Please design the disc that breaks pesticide into droplets on a crop-spraying drone. Two per machine, 400 a year, plus spares, since it is a wearing part.

Heights are from the arm tube's centre, down the disc's axis. A fixed guard, 90 mm across, ends at -302. Through it comes a 5 mm shaft with a flat 2 mm from its axis. The flat starts at -308, which leaves a small step to seat against. At -317.5 the shaft steps down to an M4 thread for a 7 mm nut.

Liquid falls from a 7 mm hole 15 mm off the axis. The disc must bring it up to rim speed and throw it off evenly: 10 L/min at about 6,000 rpm, 4 L/min at 15,000 rpm. The finest drops need about 55 m/s at the rim. It must run in balance, and resist chemicals and grit.

55 m/s at 15,000 rpm asks for a 70 mm disc; I take 74 mm, which gives 58 m/s. Stress is no problem: density × speed² = 1,410 × 58² is under 5 MPa. The vanes add their own pull and, standing on one side of the plate, bend it; but even if the plate's root, 12 mm out, carried all of this alone, it would see under 30 MPa, about half of what acetal bears. So the material can be chosen for chemicals, wear and low mass, and acetal moulds well and needs no finishing.

The plate is 2 mm thick. Liquid lands on its smooth middle and runs out between 24 vanes, which keep it from slipping behind the disc. They are 7 mm high, start 22 mm out and taper from 1.8 to 1.2 mm so that the mould draws. Their tops clear the guard by 3 mm. As drawn, the model has only 23: the cut for the shaft's hole also extrudes the sketch of the vane's foot, and takes one vane away. This puts the centre of mass 0.27 mm off the axis, which at 15,000 rpm pulls the shaft round with over 11 N. Before the mould is made, that sketch must be made private, with mode=Mode.PRIVATE, so that the cut leaves the vane standing.

The hub's D-shaped hole takes the drive from the shaft's flat. The step alone is too weak a seat for the nut's pull: it meets only 0.9 mm² of acetal, on one side, which crushes at about 100 N, while the nut pulls about 600 N at a mere 0.5 N m and would tilt the disc. So the hub is 9.6 ± 0.05 mm long, just over the 9.5 mm from the step to the end of the shaft's 5 mm part, and an M4 washer goes under it. The nut locks the washer against that end, metal on metal, and only nips the hub, by 0.05 to 0.15 mm. The step may dent the hub by as much, but the disc stands square on the washer. Two equal pips stand 8 mm either side of the axis: one takes the gate, clear of the nut, and the other balances it.

The part in CadQuery (millimetres); this model still lacks the one vane:

```python
"""Spray disc."""

import math
import cadquery as cq

BOTH = (-1, 1)


def tan(angle):
    return math.tan(math.radians(angle))


disc_z, disc_d, disc_shaft_d = (-305, -314), (66, 74), 5
disc_seat, disc_nut_z = -308, -317.6  # the hub's ends; the lower one stands 0.1 past the shaft's 5 mm part, on which the nut locks its washer
disc_pips = [(s * 8, 0) for s in BOTH]  # one takes the gate, clear of the nut, and the other balances it


def make_spray_disc():
    disc = (
        cq.Workplane("XZ")
        .polyline([(0, disc_seat), (5, disc_seat), (5.2, disc_z[1] + 2), (disc_d[1] / 2 - 0.3, disc_z[1] + 2), (disc_d[1] / 2, disc_z[1]), (12, disc_z[1]), (10.5, disc_z[1] - 2), (5.5, disc_z[1] - 2), (5, disc_nut_z), (0, disc_nut_z)])
        .close()
        .revolve(360, (0, 0, 0), (0, 1, 0))
    )

    foot, tip = (22, disc_d[1] / 2 - 0.8), (26, disc_d[0] / 2)
    vane = (
        cq.Workplane("XY", origin=(0, 0, disc_z[1] + 2))
        .moveTo(sum(foot) / 2, 0)
        .rect(foot[1] - foot[0], 1.8)
        .workplane(offset=disc_z[0] - disc_z[1] - 2)
        .moveTo(sum(tip) / 2, 0)
        .rect(tip[1] - tip[0], 1.2)
        .loft()
    )
    # 15 degrees apart, with the place on +x left free
    for i in range(1, 24):
        disc = disc.union(vane.rotate((0, 0, 0), (0, 0, 1), i * 15))

    pip_h = disc_z[1] - disc_nut_z
    for x, y in disc_pips:
        pip = cq.Solid.makeCone(2.5 / 2, 2.5 / 2 + pip_h * tan(5), pip_h, cq.Vector(x, y, disc_nut_z), cq.Vector(0, 0, 1))
        disc = disc.union(cq.Workplane(obj=pip))

    r, flat = disc_shaft_d / 2 + 0.03, 2.03
    half = math.sqrt(r**2 - flat**2)
    bore = (
        cq.Workplane("XY", origin=(0, 0, disc_nut_z))
        .moveTo(flat, -half)
        .lineTo(flat, half)
        .threePointArc((-r, 0), (flat, -half))
        .close()
        .extrude(disc_seat - disc_nut_z)
    )
    return disc.cut(bore)


result = make_spray_disc()
```
